Fourteen magnets have to be bonded into a motor's rotor ring, evenly spaced and level with the stator. Design the locator that stays in there with them. Zero is the stator's front end; count aft.

The ring's bore is 39.4 mm after painting. The rotor's rear wall closes it at 34.5 mm. The magnets are arcs, 30 mm long and 1.6 mm thick, with 1.6 mm between parallel sides, and belong from 0 to 30 mm. Their inner faces run 0.55 mm from the stator, which is 35 mm across; sandy sea water flows through that gap, so nothing may stand closer. Epoxy is poured between the magnets afterwards and should fill as much of their length as it can. The rotor turns at 6,500 rpm. 300 a year.

The rear wall is the only firm stop, so the locator stands on it: a rim from 30 to 34.5 mm, against which the magnets are pushed. That sets them level with the stator without a gauge.

Fourteen fingers reach forward between the magnets. They are 1.3 mm wide in 1.6 mm gaps, so coated magnets go in without scraping. They need only guide the rear ends, so they are 10 mm long and leave the front 20 mm to the epoxy.

The outside is 39.2 mm, and the wall 1.3 mm. The 36.6 mm bore clears the stator by 0.8 mm, more than the magnets do, so grit that passes them passes here as well.

PA12 is not magnetic and doesn't corrode. The epoxy and the ring carry the loads at speed, so a print is strong enough, and thin fingers on a rim print well standing up.

CAD program (build123d, mm):

```python
"""Magnet cage. Its fingers space the magnets, and its rim sets them level with the stator; z = 0 is their front end."""

from build123d import *

POD_D = 44
STACK_X, STACK_L = 48, 30
RING_BORE = 39.5
MAGNETS = 14
MAGNET_GAP = 1.6
CAGE_PLAY, CAGE_T, CAGE_FINGER_L = 0.15, 1.3, 10  # its bore stays further from the stator than the magnets do
ROTOR_BASE_X = 82.5
DOWN = (Align.CENTER, Align.CENTER, Align.MAX)

outer = RING_BORE / 2 - CAGE_PLAY
with BuildPart() as cage:
    with Locations((0, 0, ROTOR_BASE_X - STACK_X)):
        Cylinder(outer, ROTOR_BASE_X - STACK_X - STACK_L + CAGE_FINGER_L, align=DOWN)
    Hole(outer - CAGE_T)
    with BuildSketch():
        Circle(POD_D / 2)
        with PolarLocations(outer, MAGNETS, start_angle=180 / MAGNETS):
            Rectangle(2 * POD_D / MAGNETS, MAGNET_GAP - 2 * CAGE_PLAY, mode=Mode.SUBTRACT)
    extrude(amount=STACK_L, mode=Mode.SUBTRACT)

result = cage.part
```
